- Anchors a stay to the inside of a hinged steel cover. The stay stops the cover at 95°.
- Datum: the stay's pivot axis, upright, 19.5 mm behind the cover's inner face and 76.6 mm right of the hinge's axis.
- The pivot is an 8 mm pin with a 5 mm tail for peening, which ends as a head 1.2 mm high. A 1.6 mm washer lies on the stay and needs 0.2 mm of play.
- With the cover shut, the box's roof is 6.3 mm above the stay's upper face. A 22 mm round boss hangs 5 mm down from the roof, centred 40 mm right of the pivot and 9 mm behind it.
- 50 N on the open cover's edge, 400 mm from the hinge, pulls the pivot away from the cover with 50 × 400 / 76.6 = 261 N, and toward the hinge with 216 N.
- One per box: 400 a year.

Height is what's short here. Of the 6.3 mm between stay and roof, washer and play take 1.8 and the peened head 1.2. A 2 mm shelf leaves 1.3 mm free.

So the bracket is an angle of 2 mm DC01, laser cut, bent, welded to the cover and coated with it. Its foot turns down, because the roof is only 2.5 mm above the shelf.

The shelf reaches 29 mm from the cover and has a 5.1 mm hole for the pivot's tail. Its free corners are rounded to 6 mm. The right one then passes the boss with 1.8 mm to spare; left square, it would have 1 mm.

The pull tries to peel the foot off. At 48 mm wide, and with the welds at mid-foot, 7.2 mm below the stay's middle, it bends at 261 × 7.2 / (48 × 2² / 6) = 59 MPa. The sideways pull adds to that, so the joint is to be tested.

The model, in OpenSCAD:

```openscad
// Stay bracket. The origin is on the cover's inner face, level with the shelf's underside; x right, y back, z up.
// The pivot's axis stands at x = 0, y = 19.5. STAY_COVER is its place from the cover's left edge and outer face.

$fn = 96;

TAIL = 5;
COVER_T = 1.5;
WALL = 2;
STAY_COVER = [76, 21];

SPAN = [-20, 28];
DROP = 18;
REACH = 29;
CORNER_R = 6;
eps = 0.01;

function arc(c, r, from, to, n = 24) =
    [for (i = [0 : n]) let (a = from + (to - from) * i / n) c + r * [cos(a), sin(a)]];

// Section of bent sheet: a leg down and a flange out; the inner radius is t.
module bent(t, drop, reach) {
    c = [2 * t, -t];
    polygon(concat(
        [[0, -drop]],
        arc(c, 2 * t, 180, 90),
        [[reach, t], [reach, 0]],
        arc(c, t, 90, 180),
        [[t, -drop]]
    ));
}

// Outline from above, with the flange's free corners rounded.
module outline() {
    hull() {
        translate([SPAN[0], -1])
            square([SPAN[1] - SPAN[0], 1]);
        for (x = [SPAN[0] + CORNER_R, SPAN[1] - CORNER_R])
            translate([x, REACH - CORNER_R])
                circle(CORNER_R);
    }
}

difference() {
    intersection() {
        translate([SPAN[0] - 1, 0, 0])
            rotate([90, 0, 90])
                linear_extrude(SPAN[1] - SPAN[0] + 2)
                    bent(WALL, DROP, REACH + 1);
        translate([0, 0, -DROP - 1])
            linear_extrude(DROP + WALL + 2)
                outline();
    }
    translate([0, STAY_COVER[1] - COVER_T, -eps])
        cylinder(d = TAIL + 0.1, h = WALL + 2 * eps);
}
```
